- This part shields the right flank of a drone's plastic spray tank from knocks during loading and handling.
- It mounts on top of the right side beam, which is 20 mm wide. Two M4 threads, through 4.5 mm of metal into the hollow beam, lie on the beam's centreline, 54 mm apart. The front one is the datum.
- Area to shield: from 10 mm ahead of the datum to 80 mm behind it, up to 85 mm above the beam.
- The tank's flank stands 5 mm outboard of the beam's outer face and leans inward by 2° going up. Its underside is 17 mm above the beam.
- The tank rests on load cells, so nothing may touch it in flight.
- Load: its own weight at 1.8 g, and hand knocks.
- Fertiliser, sun and washing; 5,000 a year.

A plate on a foot does this job, and as one moulding it needs no bracket. I choose PA6-GF30, which is stiff enough at 3 mm and gives under a knock rather than staying dented.

The plate is 110 × 108 mm with 10 mm corners. It rises 95 mm above the beam and hangs 13 mm below its top edge. Its inner face stands 7 mm outboard of the beam, which leaves just over 2 mm to the tank at the closest point. A tank moulded wide would use that up, so the gap is checked at assembly.

The foot is 3.2 mm thick and 74 mm long. It reaches inward under the tank's shoulder to two 4.5 mm holes, drilled after moulding. Even with the screw heads it stays more than 11 mm below the tank.

The model, in FreeCAD:

```python
"""Tank guard.

Origin midway between the drone's side beams, at half their height; x to the left, y rearward, z up.
The datum, the front thread's mouth, is at (-175, -62, 35).
"""

import math

import FreeCAD as App
import Part
from FreeCAD import Vector

CLEAR = {2.5: 2.9, 3: 3.4, 4: 4.5, 5: 5.5, 6: 6.6, 8: 9}  # ISO 273 medium
BEAM_OUT = 185
BEAM_W = 20
BEAM_HALF = 35
BEAM_MID = BEAM_OUT - BEAM_W / 2
GUARD_SCREWS_Y = (-62, -8)
Z = Vector(0, 0, 1)


def window(y0, y1, z0, z1, x, radius=0):
    """Wire: a rectangle between limits, at x, its corners rounded."""
    if not radius:
        corners = [(y0, z0), (y1, z0), (y1, z1), (y0, z1), (y0, z0)]
        return Part.makePolygon([Vector(x, y, z) for y, z in corners])
    centres = [
        (y1 - radius, z1 - radius),
        (y0 + radius, z1 - radius),
        (y0 + radius, z0 + radius),
        (y1 - radius, z0 + radius),
    ]
    arcs = []
    for i, (y, z) in enumerate(centres):
        angles = [math.radians(90 * i + a) for a in (0, 45, 90)]
        arcs.append([Vector(x, y + radius * math.cos(a), z + radius * math.sin(a)) for a in angles])
    edges = []
    for i, arc in enumerate(arcs):
        edges.append(Part.Arc(*arc).toShape())
        edges.append(Part.LineSegment(arc[2], arcs[(i + 1) % 4][0]).toShape())
    return Part.Wire(edges)


def pad(y0, y1, z0, z1, x, way, draft, radius=0):
    """Extrudes a window along x by way, narrowing by the draft."""
    inset = abs(way) * math.tan(math.radians(draft))
    base = window(y0, y1, z0, z1, x, radius)
    end = window(y0 + inset, y1 - inset, z0 + inset, z1 - inset, x + way, radius - inset if radius else 0)
    return Part.makeLoft([base, end], True, True)


def guard_moulding():
    """The plate beside the tank on the right."""
    plate = pad(-80, 30, 22, 130, -192, -3, 3, 10)
    flange = pad(-72, 2, BEAM_HALF, BEAM_HALF + 3.2, -192, 25, 0.5)
    return plate.fuse(flange).removeSplitter()


GUARD_HOLES = [
    Part.makeCylinder(CLEAR[4] / 2, 4, Vector(-BEAM_MID, y, BEAM_HALF + 3.2), -Z) for y in GUARD_SCREWS_Y
]

guard = guard_moulding().cut(GUARD_HOLES)

result = guard
Part.show(result)
```
